- Front cover of a walking toy robot's hips. It also ties the lower torso together.
- Datum: x from the mid-plane, y backward from the plane where the torso halves meet, z up from the floor.
- Torso back: two tubes at x ±17.7, z 99.3 end in recesses 4.3 mm wide, with floors at y 0.6. Thread-forming 2 mm screws come through and reach 6.8 mm past those floors.
- Torso front: a wall from y −14.6 to −13.5, with 2.3 mm holes at x ±2.8, z 93.8.
- On each side a leg lever and a link pass between x 12 and 17. The link's boss reaches in to x 7.6, and forward to y −5.7 at z 84.2.
- The thighs swing close beside it, 10.2 mm from the mid-plane at z 80.
- The gearbox stands inside it, to 7.1 mm from the mid-plane. Its front lies at y −11.1 down to z 81, and slopes back from there to y −9.1 at its foot, z 71.45.
- Load: a child's 90 N pull forward.
- Look: an armoured belt with straps and two round bosses.
- 100,000 a year, indoor play.

The plate must look like armour and hold two torso screws, so it is one ABS moulding, pulled forward, with a 1.1 mm wall.

Two 4.2 mm bosses stand 0.6 mm proud of the parting and enter the recesses, which locates the torso halves. Their 1.6 mm pilots are 9.3 mm deep, 2.5 more than the screws reach. At 45 N a screw, the boss sees 45 / 11.8 mm² = 3.8 MPa. Pilots 7.3 mm deep would be enough for the screws, but each boss would then be solid beyond its pilot, over 4 mm thick behind a 1.1 mm wall, and would leave a sink mark in the belt's face. The deeper pilots still leave a full wall behind the face.

Two 2.2 mm pegs end at y −12.4, so they pass right through the torso front's wall and are glued there.

The side windows reach forward to y −6.2, half a millimetre ahead of the link's boss. Their edges lean 3°, because the mould halves shut on each other along them.

Belt straps and centre rib are raised 0.6 mm with rounded edges. The two bosses are fluted dishes with a dome. All of this relief faces the pull, so it needs no slides.

The model, in CadQuery:

```python
"""Pelvis plate."""

import math
import cadquery as cq

THIN_WALL = 1.1
DRAFT = 1
SHELL_DRAFT = 2
SHUT_OFF = 3  # draft of a window's edges, along which the mould's halves shut on each other
PILOT_L = 9.3  # deeper than the screws need: a boss that is solid behind the face would leave a sink mark
PILOT_D = 1.6
BOSS_D = 4.2
SPIGOT = 0.6
PEG_D = 2.2
HIP_Y = 3.5
MODULE = 0.5
THIRD_MESH = (13, 24)
OUTPUT_MESH = (8, 25)
THIRD_CENTRES, OUTPUT_CENTRES = (MODULE * sum(mesh) / 2 for mesh in (THIRD_MESH, OUTPUT_MESH))
CRANK_DROP = 11
LINK_DROP = (THIRD_CENTRES ** 2 - OUTPUT_CENTRES ** 2 + CRANK_DROP ** 2) / (2 * CRANK_DROP)
LINK_Y = HIP_Y - math.sqrt(THIRD_CENTRES ** 2 - LINK_DROP ** 2)
LINK_BOSS_D = 4.8
PELVIS = ((70, 7.5, 9.8, 10.5, 5), (71, 8.7, 11.6, 12.5, 5), (73, 9.6, 13, 14, 5), (78, 9.9, 14.3, 15, 5),
          (84, 10.2, 15.4, 15.5, 4.8), (88, 11.5, 16.1, 15.8, 4.2), (91.6, 14.8, 16.6, 16, 3.4),
          (95, 19.2, 16.9, 16.2, 2.75), (97.3, 21.6, 17.1, 16.2, 2.4), (99.3, 22.1, 17, 16, 2.4),
          (102.3, 21.2, 16, 14.8, 2.4), (105.4, 18.9, 13, 12, 2.4), (107, 16.8, 10, 9.5, 2.4))
LOWER_SCREW = (17.7, 99.3)
BELT_PEG = (2.8, 93.8)
HIP_WINDOW_Z, HIP_WINDOW_X = (75.1, 94.4), (7, 20)  # the front windows end level with the undersides of ledges in the torso back, which keep the legs on their shaft
BELT_BOSS = (6.5, 93.8)
BELT_TOP = ((0, 97.1), (5, 97.6, 12), (10.5, 99.5, 12), (15.2, 102.8, 12), (21, 108), (21, 112))
BELT_BOSS_PROFILE, BELT_BOSS_FLUTES = ((0, -1), (3.9, -1), (3.2, 0.7, 0.25), (2.8, 0.7, 0.15), (2.2, 0.1), (1.5, 0.1), (1, 1, 0.9), (0, 1)), 12
PELVIS_RIB = ((1, 73.5, 0.8), (1, 91.4, 0.6), (2.2, 92.4, 0.8), (2.4, 95.8, 0.8))
BELT_STRAPS = (((10.6, 96.8), (18, 101.7), 2.6), ((11.8, 94), (19.4, 99), 1.8))


def flipped(points):
    """The outline with its first number on the other side, running the same way round."""
    return [(-p[0], *p[1:]) for p in points[::-1]]


def both(points):
    """A symmetric outline from its one half."""
    return [*points, *(p for p in flipped(points) if p[0])]


def bar(a, b, width, r):
    """The outline of a bar from a to b, with ends that are rounded by r."""
    scale = width / 2 / math.dist(a, b)
    x, y = (a[1] - b[1]) * scale, (b[0] - a[0]) * scale
    return [(a[0] - x, a[1] - y, r), (b[0] - x, b[1] - y, r), (b[0] + x, b[1] + y, r), (a[0] + x, a[1] + y, r)]


def outline(sketch, points, grow=0):
    """A closed wire through the corners, each rounded by its radius; grow offsets a convex one outward."""
    corners = [cq.Vector(p[0], p[1]) for p in points]
    for i, (here, p) in enumerate(zip(corners, points)):
        u = (corners[i - 1] - here).normalized()
        v = (corners[(i + 1) % len(corners)] - here).normalized()
        half, inward = u.getAngle(v) / 2, (u + v).normalized()
        r = p[2] + grow if len(p) > 2 else 0
        here = here - inward * (grow / math.sin(half))
        start, end = here + u * (r / math.tan(half)), here + v * (r / math.tan(half))
        sketch = sketch.lineTo(start.x, start.y) if i else sketch.moveTo(start.x, start.y)
        if r:
            middle = here + inward * (r / math.sin(half) - r)
            sketch = sketch.threePointArc((middle.x, middle.y), (end.x, end.y))
    return sketch.close()


def turned(profile, at):
    """A body of revolution along y from its profile (radius, place along the axis)."""
    return cq.Workplane("XY", origin=(at[0], 0, at[1])).polyline(profile).close().revolve(360, (0, 0), (0, 1))


def post(d, at, start, end, draft, lead):
    """A boss or peg of diameter d at its end, wider toward its start by the draft; lead chamfers the end."""
    root = d / 2 + (end - start) * math.tan(math.radians(draft))
    return turned([(0, start), (root, start), (d / 2, end - lead), (d / 2 - lead, end), (0, end)], at)


def rank(values, limit):
    """How many of the rising values lie at or below the limit."""
    return sum(value <= limit for value in values)


def running(steps):
    """The running total of the steps, from 0."""
    totals = [0]
    for step in steps:
        totals.append(totals[-1] + step)
    return totals


def faired(rows, grow):
    """Close-set rows on smooth curves through the given ones, with their outlines offset by grow."""
    steps = [math.hypot(b[0] - a[0], max(abs(v - u) for u, v in zip(a[1:3], b[1:3]))) for a, b in zip(rows, rows[1:])]
    rates = [[(v - u) / h for u, v in zip(a, b)] for a, b, h in zip(rows, rows[1:], steps)]
    slopes = [rates[0], *([2 * p * q / (p + q) if p * q > 0 else 0 for p, q in zip(a, b)] for a, b in zip(rates, rates[1:])), rates[-1]]
    fine = [rows[0]]
    for a, b, m, n, h in zip(rows, rows[1:], slopes, slopes[1:], steps):
        for t in (k / math.ceil(8 * h) for k in range(1, math.ceil(8 * h) + 1)):
            fine.append([(1 + 2 * t) * (1 - t) ** 2 * u + t * (1 - t) ** 2 * h * p + t * t * (3 - 2 * t) * v + t * t * (t - 1) * h * q
                         for u, v, p, q in zip(a, b, m, n)])
    if not grow:
        return fine
    reach, pick, out = grow if grow < 0 else 0.8 * grow, max if grow > 0 else min, []
    first, last, places = rows[0][0] - reach, rows[-1][0] + reach, [r[0] for r in fine]
    for t in [first, *(p for p in places if first + 0.02 < p < last - 0.02), last]:
        near = [(r, math.copysign(math.sqrt(max(grow ** 2 - (r[0] - t) ** 2, 0)), grow))
                for r in fine[rank(places, t - abs(grow) - 1e-6):rank(places, t + abs(grow))]]
        here = fine[min(rank(places, t), len(fine) - 1)]
        out.append([t, pick(r[1] + d for r, d in near), max(pick(r[2] + d for r, d in near), 0.3), here[3]])
    return out


def upright(rows, grow=0, past=0):
    """The front half of an upright symmetric body, lofted through rows (z, half width, front, back, fullness)
    and standing on its parting plane. Fullness 2 is an ellipse and 5 nearly square.
    grow offsets the surface; past carries it so far beyond the parting."""
    fine = faired([(z, half, front, n) for z, half, front, back, n in rows], grow)
    run = running(math.hypot(b[0] - a[0], max(abs(v - u) for u, v in zip(a[1:3], b[1:3]))) for a, b in zip(fine, fine[1:]))
    count, middle, lean = max(round(run[-1] / 1.7), 16), (rows[0][0] + rows[-1][0]) / 2, math.tan(math.radians(SHELL_DRAFT))
    sections = []
    for k in range(count + 1):
        i = min(rank(run, run[-1] * k / count), len(run) - 1)
        share = (run[-1] * k / count - run[i - 1]) / (run[i] - run[i - 1])
        t, half, h, n = (u + (v - u) * share for u, v in zip(fine[i - 1], fine[i]))
        curve = [(half + lean * past, -past)] if past else []
        for turn in (j * math.pi / 160 for j in range(161)):
            w = h * round(math.sin(turn), 9) ** (2 / n)
            curve.append((math.copysign(1, math.cos(turn)) * (half - lean * w) * abs(math.cos(turn)) ** (2 / n), w))
        curve += [(-half - lean * past, -past)] if past else []
        arc = running(math.dist(a, b) for a, b in zip(curve, curve[1:]))
        marks = [(rank(arc, s) - 1, s) for s in (arc[-1] * j / 16 for j in range(1, 16))]
        flat = [curve[0], *([u + (v - u) * (s - arc[j]) / (arc[j + 1] - arc[j]) for u, v in zip(curve[j], curve[j + 1])] for j, s in marks), curve[-1]]
        tilt = lean * (t - middle) / (rows[-1][0] - middle)  # the ends have draft too
        points = [cq.Vector(a, -w, t - tilt * w) for a, w in flat]
        ways = [cq.Vector(-lean, -way, -tilt * way) * (arc[-1] / 16) for way in (1, -1)]
        sections.append(cq.Wire.assembleEdges([cq.Edge.makeSpline(points, ways, parameters=list(range(17)), scale=False),
                                               cq.Edge.makeLine(points[-1], points[0])]))
    *others, base = sorted(cq.Solid.makeLoft(sections).Faces(), key=lambda f: f.Center().y)
    shell = cq.Shell.makeShell([cq.Face.makeFromWires(base.outerWire()), *others])
    return cq.Workplane(obj=cq.Solid.makeSolid(shell))


def skin(form, at):
    """The plane that touches the front of a form at (x, z)."""
    inside = cq.Edge.makeLine(cq.Vector(at[0], -60, at[1]), cq.Vector(at[0], -1, at[1])).intersect(form.val())
    point = min(inside.Vertices(), key=lambda v: v.Y).Center()
    normal = form.faces("%BSPLINE").val().normalAt(point)
    return cq.Plane(point, normal=normal if normal.y < 0 else normal * -1)


def screw_boss(at, start):
    return post(BOSS_D, at, start, SPIGOT, DRAFT / 2 + 0.1, 0.2)


def pilot(at, meet, floor):
    """A cored pilot hole with its lead-in."""
    return turned([(0, meet + 0.1), (PILOT_D / 2 + 0.35, meet + 0.1), (PILOT_D / 2, meet - 0.3),
                   (PILOT_D / 2 - 0.01 * (meet - floor), floor), (0, floor)], at)


def cutout(points):
    """The tool that cuts an outline out of a torso shell; it opens toward the outside by its draft."""
    draft = DRAFT * 0.8
    sketch = outline(cq.Workplane("XZ", origin=(0, -24, 0)), points, 10 * math.tan(math.radians(draft)))
    return sketch.extrude(-26, taper=draft)


def hip_windows():
    """Openings in the pelvis for cranks, levers and links."""
    reach = LINK_Y - LINK_BOSS_D / 2 - 0.5
    (left, right), (low, high) = HIP_WINDOW_X, HIP_WINDOW_Z
    return (cq.Workplane("XZ", origin=(0, 1, 0))
            .pushPoints(both([((left + right) / 2, (low + high) / 2)]))
            .rect(right - left, high - low)
            .extrude(1 - reach, taper=SHUT_OFF))


plain = upright(PELVIS)
plate = plain

# panels that follow the grown form, their edges rounded
grown = upright(PELVIS, 0.6)
straps = [bar(a, b, width, 0.7) for a, b, width in BELT_STRAPS]
for shape in (both(PELVIS_RIB), *straps, *(flipped(strap) for strap in straps)):
    panel = grown.intersect(outline(cq.Workplane("XZ", origin=(0, -4, 0)), shape).extrude(16))
    plate = plate.union(panel.faces("%BSPLINE").edges().fillet(0.5))

# a dome in a fluted dish
flutes = (cq.Workplane("XY", origin=(0, 0, -0.1))
          .polarArray(2.1 + 0.075, 0, 360, BELT_BOSS_FLUTES)
          .rect(1.05, 0.44)
          .extrude(0.45, taper=15))
belt_boss = outline(cq.Workplane("XZ"), BELT_BOSS_PROFILE).revolve(360, (0, 0), (0, 1)).union(flutes)
for at in both([BELT_BOSS]):
    plate = plate.union(cq.Workplane(obj=belt_boss.val().moved(cq.Location(skin(plain, at)))))

cavity = upright(PELVIS, -THIN_WALL, 1)
for at in both([LOWER_SCREW]):
    cavity = cavity.cut(screw_boss(at, -20))
for at in both([BELT_PEG]):
    cavity = cavity.cut(post(PEG_D, at, -20, -12.4, 0, 0.3))
plate = plate.cut(cavity).cut(cutout(both(BELT_TOP))).cut(hip_windows())

for at in both([LOWER_SCREW]):
    # the end of a boss, which stands proud of the parting
    plate = plate.union(screw_boss(at, SPIGOT - 1.5)).cut(pilot(at, SPIGOT, SPIGOT - PILOT_L))

result = plate
```
